- Guide roller that runs on the edge of a hard steel rail, 1.5 mm thick, and keeps a carriage from leaving it sideways.
- Turns on a 625 bearing (5 x 16 x 5), centred on the rail's thickness and held by a 16 mm bore circlip, DIN 472.
- Datum: a swivel axis parallel to the rail's width, 14 mm behind the rail's middle. The roller tilts about it by up to 10.4 degrees.
- Flat walls stand 6.95 mm and 21.45 mm from that axis, on the rail's side. The roller must touch neither.
- Load: 200 N on the rail's edge and 200 N sideways.
- Spatter and grinding dust; the rail has joints with a small step.
- 1,200 a year.

A V-groove would run on the strip's two corners and wear them. This groove has a flat root, 20 mm across and 1.65 mm wide, so the edge rolls on its full face. Square flanks take the side load, and above them the groove opens at 45 degrees to lead a stepped joint in.

The roller is 25 mm across and 10 mm wide. The bearing sits under the groove, so the edge load does not tip it. It rests against a lip on one side and the circlip on the other. The seat leaves 2 mm of steel under the root, which is why the roller is of 16MnCr5, turned, hardened and ground.

The back face tapers by 1 mm toward the rim. At 10.4 degrees a square rim would come within 6.6 mm of the swivel axis and hit the wall at 6.95; the tapered one clears it.

CAD program (build123d, mm):

```python
"""Roller. z = 0 is the middle of the groove and of the rail's thickness; the swivel axis crosses the roller's axis at z = -14."""

from build123d import *

Z = Vector(0, 0, 1)
DOWN = Align.CENTER, Align.CENTER, Align.MAX
BEARING_PRESS = 0.01
LEAD_IN = 0.4  # chamfer of the bearing's seat and of the front rim
RAIL_T = 1.5
ROLLER_D, ROLLER_W, ROLLER_ROOT_D, ROLLER_FLANK_D, ROLLER_LIP_D = 25, 10, 20, 22.4, 13.5
ROLLER_ROOT_W = RAIL_T + 0.15
ROLLER_CLIP = 16.8, 1.1  # groove for a circlip DIN 472
ROLLER_BACK_D, ROLLER_TAPER = 18, 1  # the back falls away to the rim, which so clears the nearer wall at full tilt
BEARING_W = 5
BEARINGS = {"625": (5, 8.5, 16), "688": (8, 10.6, 16), "6800": (10, 12.9, 19)}  # bore, inner ring, outside
SEAT = {name: outside - BEARING_PRESS for name, (_, _, outside) in BEARINGS.items()}


def seats(points, way, under=0):
    """A place at each point, or so far under it, with z pointing out of the face."""
    return [Plane(Vector(p) - way * under, z_dir=way).location for p in points]


def bore(points, way, d, depth, under=0, lead=0):
    with Locations(*seats(points, way, under)):
        Cylinder(d / 2, depth, align=DOWN, mode=Mode.SUBTRACT)
        if lead:
            Cone(d / 2, d / 2 + lead, lead, align=DOWN, mode=Mode.SUBTRACT)


def outline(points, mode=Mode.ADD):
    area = sum(a[0] * b[1] - a[1] * b[0] for a, b in zip(points, [*points[1:], points[0]]))
    Polygon(*(points if area > 0 else points[::-1]), align=None, mode=mode)


def turned(profile):
    """The section of a round piece, from (radius, z) points."""
    with BuildSketch(Plane.XZ) as section:
        outline(profile)
    return section.sketch


def roller_groove():
    """The rail's edge rolls on a flat root, between square flanks that open at 45 degrees: (radius, z) from rim to rim."""
    w = ROLLER_ROOT_W / 2
    side = [(ROLLER_ROOT_D / 2, w), (ROLLER_FLANK_D / 2, w), (ROLLER_D / 2, w + (ROLLER_D - ROLLER_FLANK_D) / 2)]
    return [(r, -z) for r, z in side[::-1]] + side


def roller_profile():
    r, w, c = ROLLER_D / 2, ROLLER_W / 2, LEAD_IN
    return [(0, -w), (ROLLER_BACK_D / 2, -w), (r, ROLLER_TAPER - w), *roller_groove(), (r, w - c), (r - c, w), (0, w)]


w = ROLLER_W / 2
with BuildPart() as roller:
    revolve(turned(roller_profile()), Axis.Z)
    bore([(0, 0, -w)], -Z, SEAT["625"], w + BEARING_W / 2, lead=LEAD_IN)
    bore([(0, 0, -w)], -Z, ROLLER_LIP_D, ROLLER_W)
    bore([(0, 0, -BEARING_W / 2)], Z, *ROLLER_CLIP)

result = roller.part
```
